Inside a fibre plug, one piece has to clamp the cable's aramid yarn and its jacket, and pass a 50 N pull into the plug. Distances run rearwards from the rear face of the plug's flange. A plastic post, 4.9 mm in diameter, ends at 6.6 mm with a chamfer that starts at 5.9 mm. It has grooves 0.15 mm deep at 2.5 and 4.6 mm, and a conical foot over its first 0.6 mm. The yarn is spread over the post. The jacket, 3.0 mm outside, begins at 7.5 mm and is backed by a metal eyelet to 13.9 mm. The piece comes over the cable from behind. A rubber boot is then stretched over it. Indoor use; 400,000 pieces a year.

Two diameters have to be gripped, so I use one stepped band and avoid a second crimp part. It starts with bores of 5.2 and 3.2 mm. These slide over yarn, post and jacket, and the step between them seats on the post's chamfer, which sets its position without a gauge.

Crimping closes the front onto the post, where the wall follows the two grooves and locks the yarn. The tail closes to 2.8 mm, biting 0.1 mm a side into the jacket against the eyelet. Crimped, the band is about 5.6 mm outside in front and 3.6 mm at the tail, and 10.2 mm long, from 1.1 to 11.3 mm behind the flange.

The material is C260 brass, which draws deeply and stays closed after crimping. At 400,000 a year it is drawn from 0.35 mm strip and trimmed at both ends. Turning it from bar would cut most of the brass into chips.

CAD program (CadQuery, mm):

```python
"""Crimp ring. A stepped band, as crimped on the post and on the jacket; its wall keeps the area that it had before.

x runs rearwards along the cable; the rear face of the plug's flange is at x = 25.7.
"""

import math
import cadquery as cq

POST_D, POST_END, POST_GROOVES = 4.9, 32.3, (28.2, 30.3)
RING_X, RING_STEP, JACKET_X, RING_END, RING_WALL = 26.8, 31.6, 33.2, 37, 0.35
RING_BORE, TAIL_BORE, BITE_D = 5.2, 3.2, 2.8  # both bores before crimping, and the tail's after it


def post_line(x0):
    """The crimp post's outline: two grooves into which the ring presses the yarn, and a chamfer on which its step seats."""
    r, groove = POST_D / 2, ((-0.5, 0), (-0.3, 0.15), (0.3, 0.15), (0.5, 0))
    return [(x0, r), *[(x + dx, r - deep) for x in POST_GROOVES for dx, deep in groove], (RING_STEP, r), (POST_END, r - 0.3)]


inside = [*post_line(RING_X), (JACKET_X, BITE_D / 2), (RING_END, BITE_D / 2)]
before = [RING_BORE - (RING_BORE - TAIL_BORE) * min(max((x - RING_STEP) / (JACKET_X - RING_STEP), 0), 1) for x, _ in inside]
outside = [(x, math.sqrt(r * r + RING_WALL * (d + RING_WALL))) for (x, r), d in zip(inside, before)]

result = (
    cq.Workplane("XY")
    .polyline([*inside, *outside[::-1]])
    .close()
    .revolve(360, (0, 0, 0), (1, 0, 0))
)
```
